A cap keeps dust out of the bearing at the end of a camera slider, and shows on the outside. Staff take it off to inspect the bearing, with no more than a flat blade.

- Seat: 44.7 mm bore, 6 mm deep, with a 0.5 mm chamfer at the block's outer face.
- Seal: a standard O-ring, 42 × 1.5 mm.
- Four screw recesses surround the seat at ±23.5 mm from the axis both ways. Each is 11.6 mm across over its chamfer and must stay uncovered.
- A blade notch in the block's face begins 24 mm from the axis and runs outward.
- The screw and bearing stay more than 6 mm below the block's face.
- No load but handling; dust, 0 to 40 °C.
- 40 a year.

The O-ring can both seal the cap and hold it, so no screws are needed. The cap is round throughout and turned from acetal bar.

The plug is 44.5 mm across, 0.1 mm clear all round, and 5.7 mm long, so that the rim seats before the plug reaches the bottom. The ring's groove has a 42.1 mm root. That leaves (44.7 - 42.1) / 2 = 1.3 mm for a 1.5 mm ring, a squeeze of 13%.

The rim is 54 mm across. It covers the seat's chamfer and reaches 3 mm over the blade notch, yet stays 0.4 mm short of the screw recesses. It is 5 mm thick with its outer edge rounded 1.5 mm. The plug is hollowed to 38 mm, which leaves a 4 mm floor and about 2 mm of wall behind the groove.

CAD program (CadQuery, mm):

```python
"""Bearing cap."""

import cadquery as cq

LEAD_IN = 0.5
CAP_D, CAP_T = 54, 5
CAP_SEAT = 44.7
CAP_SEAT_L = 6
SEAL_AT = 2.7
SEAL_GROOVE = (42.1, 2)

CAP_PLUG, CAP_PLUG_L, CAP_HOLLOW, CAP_EDGE = CAP_SEAT - 0.2, CAP_SEAT_L - 0.3, 38, 1.5

r, plug, root, near, far = CAP_D / 2, CAP_PLUG / 2, SEAL_GROOVE[0] / 2, SEAL_AT - SEAL_GROOVE[1] / 2, SEAL_AT + SEAL_GROOVE[1] / 2

result = (
    cq.Workplane("XY")
    .moveTo(0, -CAP_T)
    .lineTo(r - CAP_EDGE, -CAP_T)
    .tangentArcPoint((r, -CAP_T + CAP_EDGE), relative=False)
    .lineTo(r, 0)
    .lineTo(plug, 0)
    .lineTo(plug, near)
    .lineTo(root, near)
    .lineTo(root, far)
    .lineTo(plug, far)
    .lineTo(plug, CAP_PLUG_L - LEAD_IN)
    .lineTo(plug - LEAD_IN, CAP_PLUG_L)
    .lineTo(CAP_HOLLOW / 2, CAP_PLUG_L)
    .lineTo(CAP_HOLLOW / 2, -1)
    .lineTo(0, -1)
    .close()
    .revolve(360, (0, 0, 0), (0, 1, 0))
)
```
